Design the face with which a crane's carriage lands on its lower buffer.

The carriage ends below in an upright steel plate, 100 mm wide and 15 mm thick. Use the front face of that plate as datum. The rubber buffer is 75 mm in diameter, its centre is 40 mm behind the datum and in the middle of the width, and its whole face should be met so that it wears evenly. The mast's face is 85 mm behind the datum. A rope anchor stands 7 mm in front of it, and the carriage passes both in its lowest position.

Landing at 0.3 m/s presses the buffer with about 10 kN. That happens seldom, but it must leave no bend. One per crane, 12 a year, in a dry hall.

The buffer sits behind the upright plate, so the landing face is a short shelf welded under that plate's foot. It is a plain rectangle, 100 x 80 x 15 mm, laser-cut from S355.

The 80 mm depth starts flush with the datum face, so nothing comes nearer to the rope anchor. It ends 5 mm before the mast. The buffer's face reaches from 2.5 to 77.5 mm, so it is covered with 2.5 mm to spare at each edge. The width matches the upright plate.

The force acts 25 mm behind the upright plate's rear face: 10 kN x 25 mm = 250 N m. The section there, 100 x 15 mm, has 3750 mm³, so the stress is 67 MPa. That is far below yield for S355, and the shelf stays flat. There are no holes or bends.

The model, in build123d:

```python
"""Striker plate. The buffer's axis is x = y = 0 and its face meets z = 0; the datum face lies at y = -40, and the mast is toward +y."""

from build123d import *

SPINE_W = 100
STRIKER = (SPINE_W, 80, 15)


def outline(points):
    area = sum(a[0] * b[1] - a[1] * b[0] for a, b in zip(points, points[1:] + points[:1]))
    return Face(Wire.make_polygon(points if area > 0 else points[::-1]))


def plate(shape, t, *patterns):
    """A flat plate on z = 0. shape: (width, length) or the outline's corners; each pattern: (diameter, centres)."""
    with BuildPart() as part:
        with BuildSketch():
            if isinstance(shape, tuple):
                Rectangle(*shape)
            else:
                add(outline(shape))
            for d, centres in patterns:
                with Locations(*centres):
                    Circle(d / 2, mode=Mode.SUBTRACT)
        extrude(amount=t)
    return part.part


result = plate(STRIKER[:2], STRIKER[2])
```
